A robot's dust bin has a snap-on lid, and the joint between them must hold the fan's suction. The seal will be stuck to the lid and must survive daily opening.

All sizes are centred on the bin.
- The bin's rim is flat, 151 × 131 mm outside and 143 × 123 inside, with corner radii of 11.5 and 7.5.
- The lid's underside is flat and stops 2 mm above the rim when its two catches engage.
- A collar of 142.5 × 122.5 mm, corner radius 7.25, goes down from the lid into the bin.
- In the middle of each short side the lid has a 13 mm long slot that begins 73.8 mm from the centre.

The catches overlap by only 0.8 mm, so keep the closing force low. Dry dust, room temperature, 3,000 a year.

Low closing force over a long joint calls for soft foam. A flat frame comes straight off a steel-rule die.

The sheet is 3 mm thick. In the 2 mm gap it is squeezed by a third, enough to take up an uneven rim. The frame is 3.4 mm wide and covers about 1,800 mm²; a foam that yields at 10 kPa then pushes on the catches with 18 N in all.

The opening of 142.6 × 122.6 mm fits round the lid's collar, which centres the frame while it is stuck down. The outside of 149.4 × 129.4 mm stays 0.8 mm within the rim's edge, so the foam isn't rubbed by hands.

At the two slots the lid backs only about 2.5 mm of the width. These are the weakest places, and the first to check for leaks.

The part in OpenSCAD (millimetres):

```openscad
// Bin seal.

$fn = 96;

BIN_HALF = 74;
BIN_Y = [-16, 112];

size = [2 * BIN_HALF + 1.4, BIN_Y[1] - BIN_Y[0] + 1.4];
opening = [2 * BIN_HALF - 5.4, BIN_Y[1] - BIN_Y[0] - 5.4];
r = 10.7;
thickness = 3;
corner = r - (size[0] - opening[0]) / 2;

module rect(size, r) {
    offset(r = r)
        square([size[0] - 2 * r, size[1] - 2 * r], center = true);
}

linear_extrude(height = thickness)
    difference() {
        rect(size, r);
        rect(opening, corner);
    }
```
